This disc closes the outer side of a crawler's wheel and keeps the rubber tyre on its 75 mm barrel. Take z = 0 at the tyre's outer seat, positive outward: the rim offers a 56.05 mm bore with a flat floor at z -17, a barrel end at z -0.2 with four M3 threads evenly spaced on a 68 mm circle, and an M5 thread in the floor 15 mm off the axis, at an angle midway between two of the M3s, for a screw with an 8 mm sleeve. An M8 bolt on the axis, with a 16.6 mm washer, clamps the disc and rim to the axle. Nothing may stand out beyond z 6, where pipe walls scrape past. Skidding pushes the tyre outward with up to 110 N; the wheel runs in sewage, and 800 discs are needed a year.

The bolt's head must lie well inside the wheel while the tyre is held at its outer edge, so the hub is a dish. It is turned from 6061-T6 and anodised.

A 56 mm pilot reaches down to the rim's floor, and a 4 mm bottom there takes the M8's clamping force directly. The dish is 48 wide and 18 deep, which leaves a 4 mm wall and room for the bolt's head and the M5 screw with its sleeve below the face.

The 82 mm flange is 5 thick and stands 3.5 mm above the barrel all round, which keeps the tyre on. It ends 0.2 clear of the barrel, so the hub seats at one level only. The four M3 screws can therefore only be tightened lightly, and go in with medium thread locker so that they don't shake loose. Their heads are sunk 3.2 deep, out of the way of the wall.

CAD program (build123d, mm):

```python
"""Dished hub."""

from math import cos, radians, sin
from build123d import *

UP = (0, 0, 1)
CLEAR = {2: 2.2, 2.5: 2.7, 3: 3.4, 4: 4.5, 5: 5.5, 6: 6.6, 8: 8.5}
CAP_HEAD = {2: 3.8, 2.5: 4.5, 3: 5.5, 4: 7, 5: 8.5, 6: 10}
LEAD_IN = 0.5
HUB_D = 82
HUB_T = 5
HUB_PCD = 68
HUB_PILOT = 56
DISH_D = 48
DISH_DEEP = 18
DISH_FLOOR = 4
STUD_R = 15
HUB_SCREWS = [(HUB_PCD / 2 * cos(radians(a)), HUB_PCD / 2 * sin(radians(a))) for a in (45, 135, 225, 315)]
DISH_BACK = HUB_T - DISH_DEEP - DISH_FLOOR
DISHED_HUB = [(8.5, DISH_BACK), (HUB_PILOT, DISH_BACK, LEAD_IN), (HUB_PILOT, 0), (HUB_D, 0), (HUB_D, HUB_T, LEAD_IN), (DISH_D, HUB_T, LEAD_IN), (DISH_D, HUB_T - DISH_DEEP, 1), (8.5, HUB_T - DISH_DEEP)]


def chamfered(section):
    """The half section as (radius, z) points, its chamfers cut."""
    points, out = [Vector(c[0] / 2, c[1]) for c in section], []
    for k, (p, corner) in enumerate(zip(points, section)):
        ends = [p + (points[j % len(points)] - p).normalized() * corner[2] for j in (k - 1, k + 1)] if len(corner) > 2 else [p]
        out += [(round(q.X, 4), round(q.Y, 4)) for q in ends]
    return out


def revolved(section):
    return Solid.revolve(Face(Wire.make_polygon([(r, 0, z) for r, z in chamfered(section)])), 360, Axis.Z)


def at(point, way=UP, x=None):
    return Plane(origin=point, z_dir=way, x_dir=x).location


def bores(points, way, section):
    """Cuts a turned section at each point; way looks out of the face."""
    tool = revolved([(0, section[0][1]), *section] + ([(0, section[-1][1])] if section[-1][0] else []))
    add([at(p, way) * tool for p in points], mode=Mode.SUBTRACT)


def drilled(points, way, d, deep):
    bores(points, way, [(d, 0), (d, -deep)])


def counterbored(points, way, d, sunk, deep):
    bores(points, way, [(CAP_HEAD[d] + 0.5, 0), (CAP_HEAD[d] + 0.5, -sunk), (CLEAR[d], -sunk), (CLEAR[d], -deep)])


with BuildPart() as hub:
    add(revolved(DISHED_HUB))
    counterbored([(x, y, HUB_T) for x, y in HUB_SCREWS], UP, 3, 3.2, HUB_T)
    drilled([(STUD_R, 0, HUB_T - DISH_DEEP)], UP, CLEAR[5], DISH_FLOOR)

result = hub.part
```
